- Carries one end of the tube that ties two legs of a foosball table together.
- It sits on the flat inner face of a steel leg, 100 mm wide and powder coated after assembly, about 80 µm thick.
- The tie tube has a 47.8 mm bore and a 1.5 mm wall, and ends 0.5 mm from the leg. It must slide on by hand.
- An M6 x 20 screw enters from below through the tube's wall, 18 mm from the leg's face, and must find a thread here.
- Load: up to 300 N along the tube, either way.
- Nothing may show once the tube is on.
- Needed: 12,000 a year.

The thread decides the wall. M6 has a 1 mm pitch, so a 5 mm wall gives five turns without a nut. Thick S235 tube, 47 mm outside, provides it, and its 37 mm bore leaves room for the end of the screw.

The outside is 0.8 mm smaller than the tie tube's bore. Powder takes about 0.16 mm of that, and the rest lets the tube slide on.

A weld round the outside would hold the tie tube off the leg, so the spigot is welded inside its own bore. At 36 mm long it puts the screw in the middle of its length.

It is sawn, drilled, tapped and tumbled, then coated together with the leg, with the thread masked.

The model, in OpenSCAD:

```openscad
// Spigot. The leg's face is z = 0, and the tie tube runs along Z; down in the table is -Y.

$fn = 96;
eps = 0.01;

SPIGOT_D = 47;  // welded on each leg; the brace slips over it
SPIGOT_WALL = 5;
SPIGOT_L = 36;
BRACE_SCREW_D = 6;
BRACE_SCREW = SPIGOT_L / 2;

module screw_hole() {
    translate([0, -SPIGOT_D / 2 - eps, BRACE_SCREW])
        rotate([-90, 0, 0])
            cylinder(d = BRACE_SCREW_D, h = 2 * SPIGOT_WALL + eps);
}

difference() {
    linear_extrude(SPIGOT_L)
        difference() {
            circle(d = SPIGOT_D);
            circle(r = SPIGOT_D / 2 - SPIGOT_WALL);
        }
    screw_hole();
}
```
